The output bearing of a flat hip drive lies in a cast casing, under a fixed ring gear. Its outer ring must be held down firmly by what lies between the two.

Interfaces, all about the drive's axis:
- bearing outer ring: 41 mm outside, 35.7 inside, standing 0.1 mm above the casing's face;
- bearing inner ring: 35.3 mm outside, turning, and level with the outer one;
- ring gear: 56 mm outside, its flat underside 1 mm above the bearing;
- planet gears sweep out to a circle of 42.6 mm, 0.3 mm above that underside;
- six M2.5 screws, every 60 degrees from 0, and two 2.5 mm dowels at 90 and 270 degrees, pass through on a circle of 48 mm. The dowels locate the gear on the casing.

The screws pull with 7 kN in all. The place is greased and dry. Production is 6,000 a year.

A flat washer of 1 mm sheet fills the gap and needs no machining. Its bore is 38 mm: it covers 1.5 mm of the bearing's outer ring and stays 1.35 mm clear of the turning inner one. Outside it is 56 mm, like the gear, so the whole gear face is supported.

The bearing stands 0.1 mm proud, so the sheet has to bend slightly over that step and keep pressing. 7075-T6 does this with its high yield.

All eight holes are 2.7 mm. The screws and the dowels pass freely, since the dowels locate gear and casing and must not be held by a third piece.

Outline, bore and holes are cut in one stroke of a compound die, which keeps them in line with each other. Tumbling takes off the burr, which would otherwise hold the faces apart.

The model, in FreeCAD:

```python
"""Clamp ring."""

import FreeCAD as App
import Part
from FreeCAD import Vector
from math import cos, radians, sin

CROSS_D = 41
CROSS_Z = (10.5, 15.5)
GEAR_D = 54
GEAR_Z = (16.5, 23.9)
RING_PCD = 48


def polar(r, angle):
    return r * cos(radians(angle)), r * sin(radians(angle))


RING_SCREWS = [polar(RING_PCD / 2, a) for a in range(0, 360, 60)]
RING_DOWELS = [polar(RING_PCD / 2, a) for a in (90, 270)]

thickness = GEAR_Z[0] - CROSS_Z[1]

ring = Part.makeCylinder(GEAR_D / 2 + 1, thickness)
bore = Part.makeCylinder(CROSS_D / 2 - 1.5, thickness + 2, Vector(0, 0, -1))
holes = [
    Part.makeCylinder(1.35, thickness + 2, Vector(x, y, -1))
    for x, y in RING_SCREWS + RING_DOWELS
]

result = ring.cut([bore] + holes)
Part.show(result)
```
